A thermal print head is pressed on a cassette with up to 20 N and lifted by a cam, and this lever carries it; 300 a year, indoors. Measured along the lever from its pivot, which is a sleeve bearing 8 mm outside and 10 long: a 19 mm roller lifts at 28 mm and, with the head up, touches 6.6 mm below the pivot's axis; the head's print edge is at 45 mm, 12 below the axis; a 7 mm spring pushes down at 58 mm; and a sensor 1 mm behind the lever looks for it at 64 mm, 4 above the axis, when the head is up. The head is 20 mm wide and 6 thick, tilted 25°, with its middle 21.5 mm in front of the lever's back. It must roll 2.8° each way on a 4 mm shoulder screw 8 mm long, 11.5 mm above its print face. The screw lies along the head, which rises away from the pivot, and its shoulder ends against the head's mounting block, 4 mm up the head from the print edge.

Loads are small, but three bores and seats must agree, so the lever is milled from 6061 with its pivot bore reamed and the roll bore reamed in a jig.

The bar is 10 mm wide, as long as the sleeve bearing, and 13.2 high, which puts its underside on the roller's 6.6 mm. It runs 68 mm past the pivot and so covers the sensor at 64. With 20 N at the head the spring pushes 20 × 45/58 = 15.5 N, and more once the cam lifts the lever. Bending at the roller is then at least 15.5 × 30 = 465 N mm, which is only a few MPa in this section.

An arm reaches forward over the head's full width, within the bar's height, so it comes from the same stock. Its bore follows the head's 25° tilt and is 7.9 mm long, just short of the screw's shoulder, so the head rolls freely. The arm's underside stands 0.5 mm above the head: over 10 mm of half width that stops the roll at 2.8°. A pocket 2 mm deep and 7.5 wide seats the spring.

The part in build123d (millimetres):

```python
"""Rocker. Its arm carries the pivot about which the head levels itself, and stops the head's roll."""

from build123d import *

UP = (0, 0, 1)
LEFT = (-1, 0, 0)
RIGHT = (1, 0, 0)
CUT = Mode.SUBTRACT
PRESS, SLIP, RUN = ({d: round(d + play, 2) for d in (3, 4, 8)} for play in (-0.02, 0.02, 0.1))  # reamers for bought pins, shafts and bushes
upright_x = 205
ribbon_x = 182.5
head_edge = (165, 197)
head_tilt = 25
head_size = (20, 26, 6)
rocker_pivot, rocker_t, rocker_l, rocker_half = (120, 209), 10, 68, 6.6
roll_z = 11.5
post_y = 178


def outline(points):
    """A polygon; a third number rounds that corner."""
    turn = sum(a[0] * b[1] - b[0] * a[1] for a, b in zip(points, [*points[1:], points[0]]))
    with BuildSketch() as sketch:
        Polygon(*[p[:2] for p in (points if turn > 0 else points[::-1])], align=None)
        for x, y, *radius in points:
            if radius:
                fillet(sketch.vertices().sort_by_distance((x, y, 0))[0], radius[0])
    return sketch.sketch


def pad(section, plane, start, end, mode=Mode.ADD, taper=0):
    """Extrudes a sketch, or an outline's points, along a plane's normal."""
    sketch = outline(section) if isinstance(section, list) else section
    add(extrude(plane.offset(start) * sketch, end - start, dir=plane.z_dir, taper=taper, mode=Mode.PRIVATE), mode=mode)


def along_x(section, start, end, mode=Mode.ADD):
    pad(section, Plane.YZ, start, end, mode)


def rect(xs, ys, radius=0):
    return [(x, y, radius) if radius else (x, y) for x, y in ((xs[0], ys[0]), (xs[1], ys[0]), (xs[1], ys[1]), (xs[0], ys[1]))]


def both(size, middle=0):
    return middle - size / 2, middle + size / 2


def rounds(d, points, way, length, mode=Mode.ADD):
    add([Solid.make_cylinder(d / 2, length, Plane(p, z_dir=way)) for p in points], mode=mode)


def holes(d, points, way, depth):
    rounds(d, points, way, depth, CUT)


def datum(point):
    """Features given in the product's coordinates, on a piece whose origin lies at this point."""
    return Locations(-Vector(point))


HEAD = Plane((ribbon_x, *head_edge), x_dir=RIGHT, z_dir=Vector(UP).rotate(Axis.X, head_tilt))
ROCKER_AT = (upright_x - 1, *rocker_pivot)
rocker_x = ROCKER_AT[0] - rocker_t / 2
spring_seat_z = rocker_pivot[1] + rocker_half - 2
arm_ys = (-4, 3.9)

y, z = rocker_pivot
arm = [tuple(HEAD.from_local_coords((0, *p)))[1:] for p in rect(arm_ys, both(10, roll_z))]
bar = rect((y, y + rocker_l), both(2 * rocker_half, z))
with BuildPart() as rocker, datum(ROCKER_AT):
    along_x(bar, *both(rocker_t, rocker_x))
    rounds(2 * rocker_half, [ROCKER_AT], LEFT, rocker_t)
    along_x(outline(arm) & outline(bar), ribbon_x - head_size[0] / 2, rocker_x)
    holes(PRESS[8], [ROCKER_AT], LEFT, rocker_t)
    holes(7.5, [(rocker_x, post_y, spring_seat_z)], UP, 3)
    holes(SLIP[4], [HEAD.from_local_coords((0, arm_ys[0], roll_z))], HEAD.y_dir, arm_ys[1] - arm_ys[0])

result = rocker.part
```
